- Screw blade that carries surplus concrete sideways along a levelling head. Two lie end to end on one tube and cover about 2.85 m together.
- Datum: the tube's axis, 108.5 mm above the finished surface. The tube is 114.3 mm outside.
- The blade's rim should stay 5 to 8 mm above that surface, and 40 mm stones must pass inside the surrounding 147 mm radius.
- Right-handed; 200 rpm.
- It must move 3.1 L/s when about a third full.
- Torque on the whole auger: 350 N m, 400 in a jam.
- Wet, abrasive concrete.
- Our stock comes in 6 m lengths.
- 120 a year.

The surface sets the radius: at 102.2 mm the rim stays 6.3 mm above it, and a stone has 45 mm outside. From the tube's wall that leaves a blade 45 mm high.

A lead of 158 mm moves concrete at 0.53 m/s. Over the 225 cm² between tube and rim, 30 % full, that is 3.6 L/s. Nine turns make 1,422 mm, half the width.

Each flight is wound on edge from 45 x 5 mm flat bar. It takes 4.7 m of bar, so it comes from one length without a joint. The rim stretches by about 26 %, which asks for soft S235 and heat; wear steel would crack. The price is wear, so the rim wants a hard-facing bead. It goes on the face that pushes the concrete, not on the edge, where 3 mm of bead would leave only 3.3 mm above the surface.

In normal work each turn sees only a few hundred newtons. A stone jammed at the rim meets 400 / 0.102 = 3.9 kN round the axis. The blade rises only 14° there, so with friction of 0.3 the stone pushes it sideways with 3.9 / tan(14° + 17°) = 6.5 kN and may bend it locally; I accept that and straighten it.

The model, in CadQuery:

```python
"""Auger flight. The tube's axis, level in use, stands upright here as z."""

import cadquery as cq

PLAY = 0.1  # the blade's bore is this much wider than the tube
AUGER_TUBE = 114.3
FLIGHT_W, FLIGHT_T, FLIGHT_LEAD, FLIGHT_TURNS = 45, 5, 158, 9  # each of two flights
FLIGHT_R = (AUGER_TUBE + PLAY + FLIGHT_W) / 2

path = cq.Wire.makeHelix(FLIGHT_LEAD, FLIGHT_LEAD * FLIGHT_TURNS, FLIGHT_R)

result = (
    cq.Workplane("XZ")
    .center(FLIGHT_R, 0)
    .rect(FLIGHT_W, FLIGHT_T)
    .sweep(cq.Workplane(obj=path), isFrenet=True)
)
```
